The turning head of a robot stands on a turntable bearing, and this part lifts it to its height. It also has to stop the head, so that the leads through the middle are never wound up.

Heights are from the top of the bearing's inner ring. That ring's face runs from 152 to 176 mm in diameter and has four M4 clearance holes on a 164 mm circle, 45° off the head's front, back and sides. The fixed outer ring lies 0.5 mm lower. The head's plate has the same four holes and sits at 44 mm; long screws clamp the whole stack.

On the outer ring, straight ahead on a 188 mm circle, stands a fixed sleeve 8 mm across, up to height 9.5. Three other screws on that circle are flush. The head works 90° each way and must meet the sleeve before 105°.

The head weighs 2.3 kg, and its motor can push against the stop with 4 N m. Ten a year, indoors.

A ring spacer leaves the middle free for the leads. I print it in PETG, 44 mm high, 176 mm across and with a 3.2 mm wall, so it stands on the inner ring only. Four 11 mm posts, merged with the wall, surround the 4.5 mm screw holes and take the clamping force.

Two lugs on the outside do the stopping. They sit 75° either side of the rear, 105° from the sleeve. Half a lug and half the sleeve take up about 5.5°, so the head stops at 99°. The lugs start 5 mm up: they pass over the flush screws and overlap the sleeve by 4.5 mm.

At the 94 mm radius, 4 N m is a push of 43 N. Each lug is 10 mm wide and 17 mm high at the wall, so its own stress is only about 1 MPa. The 3.2 mm wall beside it takes more: half of 43 N × 7.6 mm on each side, over the same 17 mm of height, bends it with about 6 MPa. PETG bears that easily. Each lug's upper side slopes at about 50°, so the drum prints upside down without support.

CAD program (build123d, mm):

```python
"""Head drum."""

import math
from build123d import *

PLATE = 3
CLEAR = {2.9: 3.2, 3: 3.4, 4: 4.5, 4.2: 4.5, 5: 5.5, 6: 6.6, 8: 9}  # clearance holes
CAP_TOP = 778
WALL = 3.2
NECK_Z = CAP_TOP + PLATE
NECK_RING_H = 22
TURNTABLE_T = 9
OUTER_PCD = 188
INNER_PCD = 164
TURNTABLE_Z = NECK_Z + NECK_RING_H
DRUM_D = 176
LUG_AZ = 75
LUG_W = 10
HEAD_PLATE_Z = 856


def sin(angle):
    return math.sin(math.radians(angle))


def cos(angle):
    return math.cos(math.radians(angle))


def polar(r, azimuth, z=0):
    return Vector(r * cos(azimuth), r * sin(azimuth), z)


def ring_of(pcd, count, start=0):
    return [tuple(polar(pcd / 2, start + k * 360 / count))[:2] for k in range(count)]


def pierce(points, d):
    """Round holes in the sketch."""
    with Locations(*points):
        Circle(d / 2, mode=Mode.SUBTRACT)


DRUM_H = HEAD_PLATE_Z - TURNTABLE_Z - TURNTABLE_T

with BuildPart() as drum:
    with BuildSketch():
        Circle(DRUM_D / 2)
        Circle(DRUM_D / 2 - WALL, mode=Mode.SUBTRACT)
        with PolarLocations(INNER_PCD / 2, 4, 45):
            Circle(5.5)
        pierce(ring_of(INNER_PCD, 4, 45), CLEAR[4])
    extrude(amount=DRUM_H)
    wall, tip = DRUM_D / 2 - 1, OUTER_PCD / 2 + 4
    for azimuth in (-LUG_AZ, LUG_AZ):  # the lugs pass over the turntable's other screws
        with BuildSketch(Plane.XZ.rotated((0, 0, azimuth))):
            Polygon((wall, 5), (tip, 5), (tip, 10), (wall, 23), align=None)
        extrude(amount=LUG_W / 2, both=True)

result = drum.part
```
